Two uprights stand behind the back in the welded frame of a worn lifting aid. Each ties a cross tube to a head above it and carries the screws of a rear cover. Please design one that serves left and right.

Take as datum the point where its axis meets the cross tube's axis, z up. The cross tube is 19.05 mm in diameter and falls outward at 10.5 degrees. The head's flat foot, 16.2 mm across, sits at z = 258.75. Three cover posts are welded on at the rear, at z = 43.75, 110.75 and 177.75, each with a locating spigot 4 mm in diameter and 2 mm long.

A plate beside the uprights takes the bending. Along its axis each may see about 700 N: the 200 N proof load on one arm acts 187 mm to the side, and the uprights stand 62 mm apart. Everything is welded and coated. 400 a year.

With 700 N along its axis, strength does not decide this part; welding does. I take 15.875 mm tube in 6061 with a 2 mm wall. It fits on the head's 16.2 mm foot, the wall equals the length of the posts' spigots, and the stress is only 700 / 71 = 10 MPa, even at the post holes.

The top is sawn square at z = 258.75 for the head. The foot is sawn at z = 3 and then coped to 19.05 mm at the cross tube's slope. The cope removes the whole sawn edge, so the weld gap is even all round.

The post seats are 4.1 mm holes, drilled in a jig straight through both walls. The far holes let hot gas out during welding, since both ends are closed by then. Turned half round, the same piece fits the other side.

The model, in FreeCAD:

```python
"""Rail."""

import math

import FreeCAD as App
import Part
from FreeCAD import Vector

TUBE, TUBE_WALL = 19.05, 2  # 3/4 inch
FRAME_X = 178  # planes of the tubes beside the hips
HOOP_APEX = 92
HOOP_CORNER = 59
HOOP_SLOPE = math.degrees(math.atan2(HOOP_APEX - HOOP_CORNER, FRAME_X))
RAIL, RAIL_X, RAIL_TOP = 15.875, 31, 345  # 5/8 inch
RAIL_FOOT = HOOP_APEX - RAIL_X * math.tan(math.radians(HOOP_SLOPE))  # where its axis meets the hoop's
RAIL_SAWN = 3
POST_SEAT = 4.1
COVER_SCREW_Z = (130, 197, 264)

length = RAIL_TOP - RAIL_FOOT - RAIL_SAWN
foot = Vector(0, 0, RAIL_SAWN)
rail = Part.makeCylinder(RAIL / 2, length, foot)
rail = rail.cut(Part.makeCylinder(RAIL / 2 - TUBE_WALL, length, foot))

hoop = Part.makeCylinder(TUBE / 2, 2 * TUBE, Vector(0, 0, -TUBE))
hoop.rotate(Vector(0, 0, 0), Vector(0, 1, 0), 90 + HOOP_SLOPE)
rail = rail.cut(hoop)  # cope for the hoop

for z in COVER_SCREW_Z:  # seats of the posts; the far holes vent the weld
    rail = rail.cut(Part.makeCylinder(POST_SEAT / 2, 2 * RAIL, Vector(0, -RAIL, z - RAIL_FOOT), Vector(0, 1, 0)))

result = rail
Part.show(result)
```
